Three cranks move this part of a laboratory shaker round a 4 mm circle at up to 800 rpm; four posts on it carry the table. Positions (x right, y back) are from the driven crank's pin, heights from the bearings' lower faces, in mm.

- Bearings 22 × 7 at (0,0) and (±68,−88). Crank centres vary by 0.05 between machines, yet must run freely. Their end screws are reached from above.
- Posts: 10 across, two flats 8 apart, M4 thread in the end. They stand at height 7.9 at (±95,−108) and (±95,62), and must not turn.
- Underneath, M3 points for an earth terminal (30,58) and cable tie (66,58); earth continues to the posts.
- Loads: 40 N down, 56 N swinging sideways, 90 N at the driven pin if jammed.
- Room, mid-orbit: flywheel 4 below, cover 13 above. A motor 43 across at (91,−16), supply leads at (−98,−56) and mains leads between (−112,12) and (−100,17) rise past it; so do the control board's leads in front, at (26,−108). A rib of the cover hangs 129 in front.
- 3,000 yearly.

At 800 rpm this part feels 1.4 g, so every 100 g of it adds 1.4 N to the swinging force. It is therefore a thin aluminium die casting, left bare to carry the earth. A 3 mm roof is stiffened by an edge wall and by ribs from the driven bearing to the other two and to the rear. The pockets between the ribs open downward, along the die's pull.

The bearing seats are bored in one set-up to 22.12 mm. The 0.06 mm all round is for retaining compound, which cures with the carrier on its cranks, so the bearings take the cranks' own centres. Seats 7.1 mm deep let the retaining washers lie flat on the bosses. An 18 mm hole above each gives access to the crank's screw.

Each post stands in a pocket 2 mm deep, whose sides stop its flats from turning. A boss below restores the 3 mm thickness there.

The waist is 104 mm wide. With the orbit it reaches 54 mm from the middle; the motor begins at 91 − 21.5 = 69.5 mm.

CAD program (FreeCAD, mm):

```python
"""Carrier. The driven crank's pin is at (0, 58); z = 0 is 0.1 below the bearings' lower faces."""

import math

import FreeCAD as App
import Part
from FreeCAD import Vector

TABLE_Y = 35
CARRIER_BOND_AT = (30, 116)
CARRIER_TIE_AT = (66, 116)
PINS = [(0, 58), (-68, -30), (68, -30)]  # the driven crank, then the idlers
BEARING_D = 22
BEARING_W = 7
CARRIER_SEAT_D = BEARING_D + 0.12  # for retaining compound, which cures with the carrier on its cranks: the rings take the cranks' centres
SUNK = 0.1
SEAT_HOLE_D = 18
RETAINER_R = 14.5
CARRIER_H = 10
CARRIER_T = 3
CARRIER_RIM_Z = 1
CARRIER_THREAD = 8
LEAD_IN = 0.4
POST_X = 95
POST_Y = 85
POST_D = 10
POST_FLATS = 8
POST_SUNK = 2
POSTS = [(x, TABLE_Y + y) for y in (-POST_Y, POST_Y) for x in (-POST_X, POST_X)]
CARRIER_SIDE = [(37, -35), (78, -62), (107, -62), (107, -20), (52, 10), (52, 70), (107, 105), (107, 132)]
TAP_DRILL = {3: 2.5, 4: 3.3, 8: 6.8}


def lean(height, taper):
    """How far a drafted side moves in over a height."""
    return height * math.tan(math.radians(taper))


def rounded(points, r, z, inset=0):
    """The wire of a counterclockwise polygon with its corners rounded, then moved in by the inset."""
    points = [Vector(x, y, z) for x, y in points]
    arcs = []
    for i, corner in enumerate(points):
        u = (points[i - 1] - corner).normalize()
        v = (points[(i + 1) % len(points)] - corner).normalize()
        half = u.getAngle(v) / 2
        middle = (u + v).normalize()
        centre = corner + middle * (r / math.sin(half))
        start = (corner + u * (r / math.tan(half)) - centre).normalize()
        end = (corner + v * (r / math.tan(half)) - centre).normalize()
        radius = r - inset if v.cross(u).z > 0 else r + inset
        arcs.append([centre + d * radius for d in (start, middle * -1, end)])
    edges = []
    for i, arc in enumerate(arcs):
        edges.append(Part.Arc(*arc).toShape())
        edges.append(Part.LineSegment(arc[2], arcs[(i + 1) % len(arcs)][0]).toShape())
    return Part.Wire(edges)


def slot(a, b, r, z):
    """The wire of a slot from centre to centre."""
    a, b = Vector(a[0], a[1], z), Vector(b[0], b[1], z)
    along = (b - a).normalize() * r
    across = Vector(-along.y, along.x, 0)
    return Part.Wire([
        Part.Arc(b - across, b + along, b + across).toShape(),
        Part.LineSegment(b + across, a + across).toShape(),
        Part.Arc(a + across, a - along, a - across).toShape(),
        Part.LineSegment(a - across, b - across).toShape(),
    ])


def bearing_seat(d, depth):
    """Up from z = 0, with its lead-in and the hole through its shoulder."""
    seat = Part.makeCone(d / 2 + LEAD_IN, d / 2, LEAD_IN)
    return seat.multiFuse([Part.makeCylinder(d / 2, depth), Part.makeCylinder(SEAT_HOLE_D / 2, 2 * depth)])


CARRIER_RIBS = [(PINS[0], end) for end in (*PINS[1:], (0, CARRIER_SIDE[-1][1]), *[(i * CARRIER_SIDE[-2][0], CARRIER_SIDE[-2][1] + 9) for i in (-1, 1)])]
TOOLING_HOLES = [(i * x, y) for x, y in ((96, -30), (80, 120)) for i in (-1, 1)]
CARRIER_SCREWS = [(x + i * RETAINER_R, y) for x, y in PINS for i in (-1, 1)]


def carrier_outline(z, inset=0):
    return rounded(CARRIER_SIDE + [(-x, y) for x, y in CARRIER_SIDE[::-1]], 10, z, inset)


def carrier_bosses(z, inset=0):
    """The wires of the bosses around the pins."""
    bosses = []
    for x, y in PINS:
        bosses.append(Part.Wire([Part.makeCircle(BEARING_D / 2 + 3.3 - inset, Vector(x, y, z))]))
        bosses.append(slot((x - RETAINER_R, y), (x + RETAINER_R, y), 3.7 - inset, z))
    return bosses


def carrier_outside():
    top = carrier_outline(CARRIER_H, lean(CARRIER_H - CARRIER_RIM_Z, 2))
    outside = Part.makeLoft([carrier_outline(CARRIER_RIM_Z), top], True, True)
    w, h = (POST_FLATS + 0.8) / 2, (POST_D + 1) / 2
    recesses = []
    for x, y in POSTS:
        corners = [(x - w, y - h), (x + w, y - h), (x + w, y + h), (x - w, y + h)]
        floor = rounded(corners, 2, CARRIER_H - POST_SUNK, lean(POST_SUNK, 6))
        recesses.append(Part.makeLoft([rounded(corners, 2, CARRIER_H), floor], True, True))
    return outside.cut(recesses)


def carrier_pockets(roof):
    """The pockets between the ribs, from the rim up to the roof."""
    height = roof - CARRIER_RIM_Z
    area = Part.Face(carrier_outline(CARRIER_RIM_Z, 2.5))
    for wire in carrier_bosses(CARRIER_RIM_Z) + [slot(a, b, 1.1, CARRIER_RIM_Z) for a, b in CARRIER_RIBS]:
        area = area.cut(Part.Face(wire))
    pockets = []
    for face in area.Faces:
        core = face.makeOffset2D(-1.6)  # in and out again rounds the pockets' corners
        bottom = core.makeOffset2D(1.6).Wires[0]
        top = core.makeOffset2D(1.6 - lean(height, 4)).Wires[0].translated(Vector(0, 0, height))
        pockets.append(Part.makeLoft([bottom, top], True, True))
    return pockets


def carrier_casting(stock=0):
    """A ribbed die casting, open downward; z = 0 is the face of its bearing bosses"""
    roof = CARRIER_H - CARRIER_T
    depth = CARRIER_RIM_Z + stock
    casting = carrier_outside().cut(carrier_pockets(roof))

    # the bosses that stand alone in a pocket
    casting = casting.fuse([
        Part.makeCone(3.7 - lean(depth, 4), 3.7 + lean(roof - CARRIER_RIM_Z, 4), roof + stock, Vector(x, y, -stock))
        for x, y in (CARRIER_BOND_AT, CARRIER_TIE_AT)
    ])
    casting = casting.makeFillet(0.8, [e for e in casting.Edges if abs(e.CenterOfMass.z - roof) < 0.1])

    # the bosses around the pins, from the rim down
    casting = casting.fuse([
        Part.makeLoft([low, high], True, True)
        for low, high in zip(carrier_bosses(-stock, lean(depth, 4)), carrier_bosses(CARRIER_RIM_Z))
    ]).removeSplitter()

    casting = casting.fuse([Part.makeCone(6, 8, POST_SUNK, Vector(x, y, roof - POST_SUNK)) for x, y in POSTS])
    holes = [Part.makeCone(2.5, 2.35, CARRIER_T, Vector(x, y, roof - POST_SUNK)) for x, y in POSTS]
    holes += [Part.makeCone(2.55, 2.4, CARRIER_T, Vector(x, y, roof)) for x, y in TOOLING_HOLES]
    return casting.cut(holes)


carrier = carrier_casting()
carrier = carrier.cut([bearing_seat(CARRIER_SEAT_D, BEARING_W + SUNK).translated(Vector(x, y, 0)) for x, y in PINS])
screw_holes = []
for x, y in (*CARRIER_SCREWS, CARRIER_BOND_AT, CARRIER_TIE_AT):
    hole = Part.makeCylinder(TAP_DRILL[3] / 2, CARRIER_H + 1, Vector(x, y, 0))
    screw_holes.append(hole.fuse(Part.makeCylinder(1.5, CARRIER_THREAD, Vector(x, y, 0))))
carrier = carrier.cut(screw_holes)

result = carrier.removeSplitter()
Part.show(result)
```
